- Passes drive from a toy car's front shaft to a wheel that steers.
- Datum: the pivot where shaft axis and steering axis cross.
- Shaft: steel, knurled 3.7 mm over its last 7 mm, ending 8.8 mm inboard of the pivot. A fixed bush face lies 16 mm inboard.
- Wheel side: a 6 mm ball centred on the pivot, with a 2 mm cross pin 10 mm long. Behind it come a 3.2 mm neck and, 5.2 mm outboard, a 6 mm collar. All of this swings up to 26.7° each way while turning.
- Room: the steering knuckle leaves 12 mm between its arms.
- Torque: 0.15 N m, with one wheel taking all the drive.
- Greased, some dust.
- 10,000 a year.

Nylon slides well on a steel pin and presses onto a knurl, so the cup is a single PA6 moulding, 10 mm across. The core of bore and slot draws straight out of the mouth.

The bore is 6.4 mm round the ball. The slot is 2.3 mm wide and runs 3.5 mm past the pivot; at full lock the pin's end needs 5 sin 26.7° + cos 26.7° = 3.1 mm. The mouth stands 2.5 mm outboard of the pivot, where the tilted neck still clears the bore.

Each end of the pin pushes with 0.15 N m / (2 x 4.1 mm) = 18 N on a wall 1.8 mm thick, about 5 MPa. The hub grips the knurl with 0.08 mm of press over 6.9 mm, and its end stays 0.3 mm clear of the bush.

CAD program (CadQuery, mm):

```python
"""Drive cup. z = 0 is the hub's inboard end; z points to the wheel, and the pivot lies at z = 15.7."""

from math import radians, tan
import cadquery as cq

DRAFT, RIB_DRAFT = 1.0, 0.6
HUB_D = 8.4
KNURL_D = 3.7
KNURL_L = 7
KNURL_PRESS = 0.08
HUB_SEAT = KNURL_L - 0.1  # a hub is pressed on until the shaft's end meets the floor of this bore
KINGPIN_X = 53
CUP_X = 37.3
CUP_D = 10
CUP_BORE = 6.4
CUP_LIP = 2.5
CUP_DEPTH = 6.3


def lean(height, draft=DRAFT):
    return abs(height) * tan(radians(draft))


def turned(profile):
    """A closed profile of (radius, height), revolved about the z axis."""
    return cq.Workplane("XZ").polyline(profile).close().revolve(360, (0, 0, 0), (0, 1, 0))


def knurl_bore():
    """The blind seat that a shaft's knurled end is pressed into, from z = 0."""
    r = (KNURL_D - KNURL_PRESS) / 2
    return turned([(0, 0), (r + 0.2, 0), (r, 0.3), (r, HUB_SEAT), (0, HUB_SEAT)])


CUP_L, CUP_WEB = KINGPIN_X + CUP_LIP - CUP_X, HUB_SEAT + 2


def cup_slot():
    """The slot across the cup, which widens toward the mouth."""
    z0, z1 = CUP_L - CUP_DEPTH + 0.3, CUP_L + 1
    y0 = 1.15
    y1 = y0 + lean(z1 - z0, RIB_DRAFT)
    return (
        cq.Workplane("YZ")
        .polyline([(-y0, z0), (y0, z0), (y1, z1), (-y1, z1)])
        .close()
        .extrude(CUP_D, both=True)
    )


floor = CUP_L - CUP_DEPTH
cup = turned([
    (0, 0),
    (HUB_D / 2 - 0.3, 0),
    (HUB_D / 2, floor - 3),
    (CUP_D / 2 - 0.1, floor - 1),
    (CUP_D / 2, CUP_L),
    (CUP_BORE / 2 + 0.4, CUP_L),
    (CUP_BORE / 2, CUP_L - 0.6),
    (CUP_BORE / 2 - 0.06, floor),
    (0, floor),
])
recess = turned([(0, CUP_WEB), (1.2, CUP_WEB), (1.2 + lean(floor - CUP_WEB), floor), (0, floor)])

result = cup.cut(knurl_bore()).cut(recess).cut(cup_slot())
```
